Bladed wheel for the suction fan of a battery floor cleaner. Heights are from the motor's mounting face, along its shaft.

- Shaft: Ø2, straight knurl from 4.5 to 8, end at 9. It turns clockwise seen from the shaft end, 15,000 rpm, rated 4 mN m.
- Casing floor at 3.0, flat; its vents cool the motor with air drawn up by the wheel's back.
- A separate shroud ring closes the blades: flat inner face at 10.1, eye Ø29, rim bore Ø53.7, 0.8 deep. It is welded on and must be centred by this part.
- Scroll wall: radius 34.5 at its closest.
- Wanted: at least 1,000 Pa with the inlet shut, about 3.7 l/s in use.
- Filtered air with fine dust, up to 50 °C.
- 100,000 a year.

Pressure comes from tip speed. At 54 mm diameter and 15,000 rpm the tip runs at π x 0.054 x 250 = 42 m/s. Air density times speed squared is about 2,150 Pa, and at 0.6 of that the fan gives about 1,300 Pa. This is still to be measured, as is the torque, which will be near the rated 4 mN m.

It is moulded in PA6, tough enough for a press fit on a knurl. A 1.4 mm back disc runs 0.8 above the casing floor. Nine blades, 1.2 thick and 4.9 high, start inside the eye and curve back against the rotation, which holds down the torque at high flow.

The blade tops lie flat at 10.1 for welding. Their tips end at about 53.4 across there and centre the shroud's rim.

The hub is a smooth cone that turns the air outward. Its blind bore, 0.06 under the shaft's size, ends at 9, so the wheel is pressed on until the shaft stops it.

CAD program (FreeCAD, mm):

```python
"""Impeller. Back disc with backward-curved blades; it is pressed on until the shaft meets the end of its bore.
Heights here are from the floor under the cleaner; the motor's mounting face lies at FAN_MOTOR_Z = 43.5."""

import math
import FreeCAD as App
import Part
from FreeCAD import Vector

DRAFT = 1.0
LEAD_IN = 0.4
SHAFT_D = 2
FAN_Z = 44
IMPELLER_R = 27
EYE_R = 14.5
BLADES = 9
BLADE_Z = 48.7
BLADE_TOP = 53.6
FAN_MOTOR_Z = FAN_Z - 0.5
FAN_SHAFT = 9


def polar(radius, angle, z=0):
    return Vector(radius * math.cos(math.radians(angle)), radius * math.sin(math.radians(angle)), z)


def lean(height, draft=DRAFT):
    return height * math.tan(math.radians(draft))


def turned(profile):
    """A profile of (radius, height) corners, revolved about the Z axis."""
    corners = [Vector(r, 0, z) for r, z in profile]
    face = Part.Face(Part.makePolygon(corners + corners[:1]))
    return face.revolve(Vector(0, 0, 0), Vector(0, 0, 1), 360)


def blade_outline(width, z):
    """Round-ended slot along the blade's centre arc, at height z."""
    start, middle, end = polar(EYE_R - 2, 0, z), polar(22, 34, z), polar(IMPELLER_R - 0.8, 46, z)
    centre = Part.Arc(start, middle, end).toShape().Curve.Center
    half = width / 2

    def side(point, distance):
        return point + (point - centre).normalize() * distance

    def along(point, distance):
        return point + Vector(0, 0, 1).cross(point - centre).normalize() * distance

    arcs = [
        Part.Arc(side(start, half), side(middle, half), side(end, half)),
        Part.Arc(side(end, half), along(end, half), side(end, -half)),
        Part.Arc(side(end, -half), side(middle, -half), side(start, -half)),
        Part.Arc(side(start, -half), along(start, -half), side(start, half)),
    ]
    return Part.Wire([arc.toShape() for arc in arcs])


low, stop = BLADE_Z - 1.4, FAN_MOTOR_Z + FAN_SHAFT

disc = Part.makeCylinder(IMPELLER_R, BLADE_Z - low, Vector(0, 0, low))
hub = turned([(0, BLADE_Z), (4.2, BLADE_Z), (2.8, BLADE_Z + 1.2), (2.3, stop + 0.4), (1.5, stop + 1.2), (0, stop + 1.2)])

# The blades narrow toward their tips by the draft
blade = Part.makeLoft([
    blade_outline(1.2, BLADE_Z),
    blade_outline(1.2 - 2 * lean(BLADE_TOP - BLADE_Z), BLADE_TOP),
], True, True)
blades = [blade.rotated(Vector(0, 0, 0), Vector(0, 0, 1), i * 360 / BLADES) for i in range(BLADES)]

body = disc.fuse([hub] + blades).removeSplitter()

bore_r = (SHAFT_D - 0.06) / 2
bore = Part.makeCylinder(bore_r, stop - low, Vector(0, 0, low))
# Chamfer at the mouth of the bore
lead_in = Part.makeCone(bore_r + LEAD_IN, bore_r, LEAD_IN, Vector(0, 0, low))

result = body.cut([bore, lead_in])
Part.show(result)
```
